8,000 of these a year form the core of a pool robot's scrubbing rollers. The tube joins two moulded ABS end pieces and carries a soft rubber brush.

From the tube's inner end:

- The end pieces' shoulders are at 0 and 317.5 mm. Each has a spigot 20 mm long, a hexagon of 44.9 mm across flats with 3.5 mm corners, that goes inside the tube.
- At the inner end a round collar of 56.4 mm bore surrounds the tube for 21.5 mm.
- The brush is a mat wrapped round the tube, with a seam along its length. It is centred at 140.5 mm and its bore will be made to suit your outside. It is held by 14 rubber buttons with 4 mm necks, in two rows 13 mm apart, one each side of the seam, seven to a row at 34 mm pitch.

If a brush jams, the drive can put 8.6 N m through the tube. A 12 mm axle passes down the middle. It works under water.

The section is constant, so I have it extruded and saw it to 317.5 mm. ABS matches the end pieces, and one solvent cement joins both.

The spigots ask for a hexagon of 45 mm inside. I keep the outside hexagonal too, at 50 mm across flats, so the brush is driven by the flats and its buttons only hold it closed. With corners of 6 mm radius the tube is 55.9 mm across them and slips into the 56.4 mm collar.

That leaves a 2.5 mm wall. A jam gives a shear stress of 8,600 / (2 x 1,950 x 2.5) = 0.9 MPa, so torque is no concern.

The 14 holes are 4 mm, drilled in a jig through one flat, 6.5 mm each side of its middle. All the buttons then pull square to the same face.

CAD program (build123d, mm):

```python
"""Wheel tube."""

import math
from build123d import *

WALL = 3
ROLLER_X0 = 12.5
HEX_AF = 50
HEX_R = 6
HEX_WALL = 2.5
BRUSH_X = 37
BRUSH_L = 238
BUTTONS = 7
BUTTON_PITCH = 34
BUTTON_X = 6.5
BUTTON_D = 4
WHEEL_X = 333


def tan(degrees):
    return math.tan(math.radians(degrees))


def polar(r, degrees):
    return r * math.cos(math.radians(degrees)), r * math.sin(math.radians(degrees))


def ring_of(d, count, start=0):
    return [polar(d / 2, start + 360 * k / count) for k in range(count)]


def spaced(count, pitch):
    return [(k - (count - 1) / 2) * pitch for k in range(count)]


def both(x, y):
    return [(x, y), (-x, y)]


TUBE_X0, TUBE_X1 = ROLLER_X0 + WALL, WHEEL_X


def outline(points, r=0.0):
    area = sum(a[0] * b[1] - a[1] * b[0] for a, b in zip(points, points[1:] + points[:1]))
    with BuildSketch() as sketch:
        Polygon(*(points if area > 0 else points[::-1]), align=None)
        if r:
            fillet(sketch.vertices(), r)
    return sketch.sketch


def hexagon(flats, r=0.0):
    return outline(ring_of(flats / math.cos(math.pi / 6), 6), r)


def rod(d, z0, z1, draft=0.0, mode=Mode.ADD):
    """A round feature at each current location: d across at z0, narrowing by the draft toward z1."""
    plane, height = Plane((0, 0, z0), x_dir=(1, 0, 0), z_dir=(0, 0, z1 - z0)), abs(z1 - z0)
    add(Solid.make_cone(d / 2, d / 2 - height * tan(draft), height, plane) if draft else Solid.make_cylinder(d / 2, height, plane), mode=mode)


def bore(d, z0, z1, draft=0.0):
    rod(d, z0, z1, draft, Mode.SUBTRACT)


def prism(sketch, z0, z1, draft=0.0, mode=Mode.ADD):
    """The sketch extruded from z0 to z1 at each current location, narrowing by the draft."""
    solids = []
    for face in sketch.faces():
        face, way = face if face.normal_at().Z > 0 else -face, Vector(0, 0, abs(z1 - z0))
        solid = Solid.extrude_taper(face, way, draft) if draft else Solid.extrude(face, way)
        solids.append((solid if z1 > z0 else solid.mirror(Plane.XY)).moved(Pos(0, 0, z0)))
    add(solids, mode=mode)


def pocket(sketch, z0, z1, draft=0.0):
    prism(sketch, z0, z1, draft, Mode.SUBTRACT)


def on(frame, points):
    return [frame * Pos(*point) for point in points]


def buttons():
    """Across the seam and along the roller, from the brush's middle."""
    return [point for z in spaced(BUTTONS, BUTTON_PITCH) for point in both(BUTTON_X, z)]


BUTTON_FACE = Pos(0, HEX_AF / 2, BRUSH_X + BRUSH_L / 2 - TUBE_X0) * Rot(-90, 0, 0)

with BuildPart() as tube:
    prism(hexagon(HEX_AF, HEX_R), 0, TUBE_X1 - TUBE_X0)
    pocket(hexagon(HEX_AF - 2 * HEX_WALL, HEX_R - HEX_WALL), 0, TUBE_X1 - TUBE_X0)
    with Locations(on(BUTTON_FACE, buttons())):
        bore(BUTTON_D, 0, -HEX_WALL)

result = tube.part
```
